A tracked chassis carries each drive bearing on an upright steel plate that stands forward from a cross member, a 63.5 mm square tube. This part stiffens the plate against bending sideways. Take as datum the right-angled corner between the plate's inner face and the tube's front face, at the tube's mid-height. The bearing's axis lies 187 mm forward of it, and a track can push the plate sideways there with up to 4.9 kN. The bearing's flange begins 99.5 mm forward of the corner, and the chassis' middle, where the opposite side's space begins, is 92 mm along the tube. The part works outdoors in mud and is pressure washed. 400 are needed a year.

The plate is a cantilever 187 mm long. A diagonal across the corner shortens its free length, and deflection goes with the cube of that. With 78 mm legs at 45° the free length is 109 mm, so the plate bends about a fifth as far. The legs stay 21 mm short of the bearing flange and 14 mm short of the chassis' middle.

I use S355 tube, 38.1 × 50.8 × 4.76 mm, with the 50.8 side upright, which leaves room for welds on the 63.5 mm tube. If the brace alone held the plate, it would carry 4.9 × 187 / 36 = 25 kN, or 36 MPa over 710 mm².

Two mitre cuts with a saw make the whole shape: 110 mm on the long side and 34 mm on the short one. Welding closes both ends, so a 5 mm hole in the short side vents the tube. It faces into the corner, away from direct spray.

CAD program (CadQuery, mm):

```python
"""Front brace. It lies along z, from the cross member to the plate, with y upright; the brief's corner is at x = -36.1, y = 0, z = 55.2."""

import math
import cadquery as cq

TUBE_WALL = 4.76
TUBE_R = 8
STEM = 50.8
BRACE_W = 38.1
DRAIN_D = 5  # vents the tube, which welding closes
FRONT_BRACE = (78, 45)


def tube(w, h, start, length):
    plane = cq.Workplane("XY", origin=(0, 0, start))
    outer = plane.rect(w, h).extrude(length).edges("|Z").fillet(TUBE_R)
    bore = (
        plane.rect(w - 2 * TUBE_WALL, h - 2 * TUBE_WALL)
        .extrude(length)
        .edges("|Z")
        .fillet(TUBE_R - TUBE_WALL)
    )
    return outer.cut(bore)


def brace_cuts(leg, angle):
    """Where the two mitres cross a brace's axis, and their angles; its long side lies at +x."""
    long_side = leg / math.cos(math.radians(angle))
    return [
        (BRACE_W / 2 / math.tan(math.radians(angle)), angle - 90),
        (long_side - BRACE_W / 2 * math.tan(math.radians(angle)), angle),
    ]


def brace(leg, angle):
    """Its vent is in the short side, which faces into the corner."""
    cuts = brace_cuts(leg, angle)
    long_side = leg / math.cos(math.radians(angle))

    # side view between the mitres, a little wider than the tube
    x = 0.6 * BRACE_W
    (z0, rise0), (z1, rise1) = [(z, x * math.tan(math.radians(mitre))) for z, mitre in cuts]
    between_mitres = (
        cq.Workplane("XZ")
        .polyline([(-x, z0 - rise0), (x, z0 + rise0), (x, z1 + rise1), (-x, z1 - rise1)])
        .close()
        .extrude(STEM, both=True)
    )

    vent = (
        cq.Workplane("YZ", origin=(-BRACE_W / 2, 0, (z0 + z1) / 2))
        .circle(DRAIN_D / 2)
        .extrude(2 * TUBE_WALL)
    )
    return (
        tube(BRACE_W, STEM, -BRACE_W, long_side + 2 * BRACE_W)
        .intersect(between_mitres)
        .cut(vent)
    )


result = brace(*FRONT_BRACE)
```
